- Ties the front left of a robot's skirt, a formed ABS shell with a 4 mm wall, to its steel floor plate. Three more fixings stand elsewhere round the hem.
- Datum: the screw's axis at the plate's top face. An M4 × 12 screw comes up from below through the 6 mm plate. A hexagon key reaches it under the hem.
- The inside of the skirt is gently curved. It lies about 26 mm outward of the screw at plate level, and about 18 mm outward 36 mm higher up.
- The skirt has to come off for service without damage, and nothing may show on its painted outside.
- Load: a kick or trolley knock of 80 N on the shell, inward or outward, all on this fixing.
- Quantity: 60 a year, indoors.

No screw may show outside, so the block is glued to the shell and screwed only to the plate. Its outer face follows the skirt's curve with a glue gap of 0.15 mm. That shape suits printing, and ABS bonds well to an ABS shell.

The glued face is 44 mm wide and 36 mm high, about 1,580 mm², so 80 N is 0.05 MPa on the glue.

The foot runs 10 mm inward of the screw, because an inward knock tips the block over that edge. With the force at half height, the screw pulls 80 × 18 / 10 = 144 N. A brass M4 insert, melted in with a hot tip, takes that and survives repeated removal. Its hole is 4.5 mm wide, drilled to size after printing, and 10 mm deep. A hole of 5 mm would be as wide as the insert itself, and leave its knurl nothing to bite.

Over the screw the foot is only 22 mm high; full height is needed only along the shell. It prints standing on its foot.

CAD program (CadQuery, mm):

```python
"""Skirt block front left."""

import math
import cadquery as cq

Z = cq.Vector(0, 0, 1)
BOND = 0.15  # glue line on a shell
HEM_Z = 55
SKIRT_TOP = 413
SKIRT_WALL = 4
HEM_STEP = 15  # degrees between the hem's radii, from the front round to the back
HEM_RADII = [284, 298, 330, 346, 336, 312, 281, 248, 230, 234, 254, 278, 288]
SKIRT_NECK = (125, 112, 2.1)  # half width, half depth, fullness
FLARE = [(HEM_Z, 1), (100, 0.97), (135, 0.9), (175, 0.75), (215, 0.54), (260, 0.32), (330, 0.1), (SKIRT_TOP, 0)]  # z, share of the hem's overhang
CHASSIS_Z = 70
CHASSIS_T = 6
CHASSIS_TOP = CHASSIS_Z + CHASSIS_T
SKIRT_BLOCKS = {"front": (48, 312, 32), "rear": (165, 250, 23)}  # on the left: angle from the front, radius of the screw, reach beyond it
INSERTS = {3: (4, 4), 4: (5, 8)}  # knurled brass inserts: diameter, length
INSERT_GRIP = 0.5  # an insert's hole is so much narrower than the insert, so that its knurl melts into plastic


def sin(degrees):
    return math.sin(math.radians(degrees))


def cos(degrees):
    return math.cos(math.radians(degrees))


def steps(first, last, count):
    return [first + (last - first) * k / count for k in range(count + 1)]


def eased(rows, at):
    """The other columns of rows at that value of the first, on curves that never overshoot."""
    k = max(i for i in range(len(rows) - 1) if i == 0 or rows[i][0] <= at)

    def rate(i, c):
        return (rows[i + 1][c] - rows[i][c]) / (rows[i + 1][0] - rows[i][0])

    def slope(i, c):
        before, after = rate(max(i - 1, 0), c), rate(min(i, len(rows) - 2), c)
        return 2 * before * after / (before + after) if before * after > 0 else 0

    h = rows[k + 1][0] - rows[k][0]
    t = (at - rows[k][0]) / h
    if not 0 <= t <= 1:
        return [rows[k][c] + t * h * rate(k, c) for c in range(1, len(rows[0]))]
    return [(1 + 2 * t) * (1 - t) ** 2 * rows[k][c] + t * (1 - t) ** 2 * h * slope(k, c) + t * t * (3 - 2 * t) * rows[k + 1][c] + t * t * (t - 1) * h * slope(k + 1, c)
            for c in range(1, len(rows[0]))]


def skirt_skin(angle, z):
    wide, deep, fullness = SKIRT_NECK
    neck = (abs(sin(angle) / wide) ** fullness + abs(cos(angle) / deep) ** fullness) ** (-1 / fullness)
    hem, = eased([(k * HEM_STEP, r) for k, r in enumerate(HEM_RADII)], abs((angle + 180) % 360 - 180))
    r = neck + (hem - neck) * eased(FLARE, z)[0]
    return cq.Vector(r * sin(angle), -r * cos(angle), z)


def normal(angle, z, turn=HEM_STEP):
    around = skirt_skin(angle + turn, z) - skirt_skin(angle - turn, z)
    n = around.cross(skirt_skin(angle, z + 0.5) - skirt_skin(angle, z - 0.5)).normalized()
    p = skirt_skin(angle, z)
    return n if n.dot(cq.Vector(p.x, p.y, 0)) > 0 else n * -1


def inside(angle, z, depth):
    """The point at the same height that lies so deep under the skin."""
    n = normal(angle, z)
    return skirt_skin(angle, z) - cq.Vector(n.x, n.y, 0) * (depth / (n.x ** 2 + n.y ** 2))


def spline(points, tangents):
    return cq.Edge.makeSpline(points, tangents=tangents, parameters=list(range(len(points))), scale=False)


def skirt_ring(z, depth):
    points = [inside(angle, z, depth) for angle in range(0, 360, HEM_STEP)]
    count = len(points) // 2
    front = (points[1] - points[-1]) * 0.5
    back = (points[count + 1] - points[count - 1]) * 0.5
    return cq.Wire.assembleEdges([
        spline(points[:count + 1], [front, back]),
        spline(points[count:] + points[:1], [back, front]),
    ])


def skirt_body(depth, count=18):
    """All that lies so deep within the skirt."""
    return cq.Solid.makeLoft([skirt_ring(z, depth) for z in steps(HEM_Z, SKIRT_TOP, count)])


def block_frame(where):
    angle, radius, _ = SKIRT_BLOCKS[where]
    out = cq.Vector(sin(angle), -cos(angle), 0)
    return cq.Plane(origin=out * radius + Z * CHASSIS_TOP, xDir=out, normal=Z).location


def make_skirt_block(where):
    """Bonded into a lobe, and screwed to the chassis; a hexagon key reaches the screw under the hem"""
    reach = SKIRT_BLOCKS[where][2]
    diameter, length = INSERTS[4]
    screw_hole = cq.Workplane("XY").circle((diameter - INSERT_GRIP) / 2).extrude(length + 2)
    return (
        cq.Workplane("XZ")
        .polyline([(-10, 0), (reach, 0), (reach, 36), (6, 36), (6, 22), (-10, 22)])
        .close()
        .extrude(22, both=True)
        .cut(screw_hole)
        .intersect(cq.Workplane(obj=skirt_body(SKIRT_WALL + BOND).moved(block_frame(where).inverse)))
    )


result = make_skirt_block("front")
```
